A sack gripper hangs from a square mounting plate, 220 mm wide. Its frame lies lower and reaches further out. Two equal members, 88 mm either side of the middle, carry the frame from the plate.

Heights count down from the plate's underside, lengths from its centre:

- Each member is welded to the plate's underside, and to the tops of two cross rails at 123 mm down. The rails are 30 mm wide and centred 330 mm out at each end.
- It may not pass the frame's ends, at 345 mm.
- Air cylinders swing under the plate. Where they pass under the members, they come up to 31 mm below it.
- The pair carries 1,180 N, shared equally; stops and starts add to this.
- Mass counts against the robot's payload.

Make 800 a year.

One bent tube replaces a post-and-beam frame with its cut joints. Square tube, 25 × 25 × 2 mm in S235, gives flat faces for welding to plate and rails. At 25 mm deep it leaves 6 mm over the cylinders.

Each end carries 295 N. Where the flat top ends, 100 mm from the centre, the lever is 230 mm: 68 N m on a section modulus of about 1,190 mm³, or 57 MPa. That leaves room for stops and starts.

The tube has a 200 mm straight top, two slopes at 35° and two level feet of 58 mm, which rest across the full width of the rails. It rises 98 mm over 690 mm. All four bends have the same 35° and a 75 mm radius, three times the tube's width, so one tool makes them and the thin walls don't fold.

The model, in build123d:

```python
"""Gripper arch. The origin is the middle of one foot's end; x runs along the frame, and y up. FRAME_Z counts up from the plate's top face."""

import math
from build123d import *

HUB_THICK = 12
FRAME_LONG = 690
FRAME_Z = -150
FRAME_TUBE = 30
ARCH_TUBE = 25
ARCH_TOP = 100
ARCH_R = 75
ARCH_ANGLE = 35
RAIL_WALL = 2
Z = Vector(0, 0, 1)


def polar(radius, angle):
    return radius * math.cos(math.radians(angle)), radius * math.sin(math.radians(angle))


def outline(corners):
    """A face with straight sides through corners (u, v) or (u, v, radius)."""
    ends, edges = [], []
    for before, here, after in zip(corners[-1:] + corners[:-1], corners, corners[1:] + corners[:1]):
        tip, radius = Vector(*here[:2]), here[2] if len(here) > 2 else 0
        a, b = (Vector(*before[:2]) - tip).normalized(), (Vector(*after[:2]) - tip).normalized()
        half = math.radians(a.get_angle(b)) / 2
        ends.append((tip + a * radius / math.tan(half), tip + b * radius / math.tan(half)))
        edges.append([Edge.make_three_point_arc(ends[-1][0], tip + (a + b).normalized() * radius * (1 / math.sin(half) - 1), ends[-1][1])] if radius else [])
    return Face(Wire([edge for arc, a, b in zip(edges, ends, ends[1:] + ends[:1]) for edge in (*arc, Edge.make_line(a[1], b[0]))]))


def oblong(u0, u1, v0, v1, radius=0):
    return [(u0, v0, radius), (u1, v0, radius), (u1, v1, radius), (u0, v1, radius)]


def centred(long, wide, radius=0):
    return oblong(-long / 2, long / 2, -wide / 2, wide / 2, radius)


FRAME_TOP = FRAME_Z + FRAME_TUBE / 2
ARCH_DROP = -HUB_THICK - ARCH_TUBE - FRAME_TOP
ARCH_SLOPE = (ARCH_DROP - 2 * ARCH_R * (1 - math.cos(math.radians(ARCH_ANGLE)))) / math.sin(math.radians(ARCH_ANGLE))
ARCH_FOOT = FRAME_LONG / 2 - ARCH_TOP - 2 * polar(ARCH_R, ARCH_ANGLE)[1] - polar(ARCH_SLOPE, ARCH_ANGLE)[0]
ARCH_LEGS = [(ARCH_FOOT, ARCH_ANGLE), (ARCH_SLOPE, -ARCH_ANGLE), (2 * ARCH_TOP, -ARCH_ANGLE), (ARCH_SLOPE, ARCH_ANGLE), (ARCH_FOOT, 0)]  # straight, then bend


def bent(section, heading, legs, radius):
    """Stock that starts at the origin and is bent in the xy plane."""
    with BuildPart() as piece:
        with BuildLine() as path:
            here, way = Vector(), Vector(polar(1, heading))
            for straight, bend in legs:
                here = Line(here, here + way * straight) @ 1
                if bend:
                    arc = JernArc(here, way, radius, bend)
                    here, way = arc @ 1, way.rotate(Axis.Z, bend)
        sweep(Plane((0, 0, 0), Z, Vector(polar(1, heading))) * section, path.line)
    return piece.part


inner = ARCH_TUBE - 2 * RAIL_WALL

result = bent(outline(centred(ARCH_TUBE, ARCH_TUBE, 2 * RAIL_WALL)) - outline(centred(inner, inner, RAIL_WALL)), 0, ARCH_LEGS, ARCH_R)
```
